- Protects two cable hoses where they enter or leave a steel tube in a bag palletizer's column.
- Tube: 64 mm bore, 70 mm outside, ends cut square. Two of the four places, both with a set screw, are in drawn tube, whose bore can be some 0.3 mm off.
- Hoses: 28 and 24 mm, side by side. They twist up to 180° each way and rub on the tube's mouth.
- At three of the four places an M4 set screw comes radially through the tube, 4 or 8 mm from its end, and can bear on the part. Two of the four mouths face down. The one without a screw faces up, and the next tube's bush stands about 6 mm above it.
- A counterweight slides past, 8 mm outside the tube.
- Dry, dusty, 0 to 40 °C; fitted at about 20 °C.
- 240 a year.

The hoses need 52 mm side by side, so the bore is 60 mm. In a 64 mm tube that leaves a sleeve wall of 2 mm. The mouth widens from 60 to 67 mm over its last 7 mm, so a twisting hose never lies on a square edge. But as drawn the mouth is three straight cones, which meet in ridges of 9 to 37°, and the sleeve's inner end, 2 mm proud of the tube's bore, has only a 0.5 mm chamfer. Before it is made, the ridges must be rounded to a 2 mm radius and the bore's inner edge to 1 mm.

Acetal slides well on a hose jacket and turns cleanly from tube; 240 a year don't pay for a mould.

The sleeve is 64.08 mm outside, a light press fit. Acetal shrinks about 0.006 mm per degree more than steel on this diameter, so the grip is gone some 13 °C below fitting temperature. In drawn tube the sleeve may be loose from the start, by up to 0.22 mm. The sleeve is therefore 15 mm long, which puts solid wall under the set screw at either position. Where there is no screw, a loose bush lies on the tube's end by its weight, and the bush 6 mm above keeps it from coming out. The 8 mm head is 70 mm across, flush with the tube, and stays out of the counterweight's way.

The model, in OpenSCAD:

```openscad
// Cable bush.

$fn = 192;

CABLE_TUBE_D = 70;
CABLE_TUBE_BORE = 64;
BUSH_BORE = 60;
BUSH_TIGHT = 0.04;
CHAMFER = 0.5;

bore_r = BUSH_BORE / 2;
plug_r = CABLE_TUBE_BORE / 2 + BUSH_TIGHT;
flange_r = CABLE_TUBE_D / 2;

// An anticlockwise half section (radius, height) with its square outside corners chamfered.
CABLE_BUSH_PROFILE = [
    [bore_r, -15 + CHAMFER],
    [bore_r + CHAMFER, -15],
    [plug_r - CHAMFER, -15],
    [plug_r, -15 + CHAMFER],
    [plug_r, 0],
    [flange_r - CHAMFER, 0],
    [flange_r, CHAMFER],
    [flange_r, 8 - CHAMFER],
    [flange_r - CHAMFER, 8],
    // flared mouth of the bore
    [bore_r + 3.5, 8],
    [bore_r + 1.5, 6.5],
    [bore_r + 0.5, 4],
    [bore_r, 1]
];

rotate_extrude()
    polygon(CABLE_BUSH_PROFILE);
```
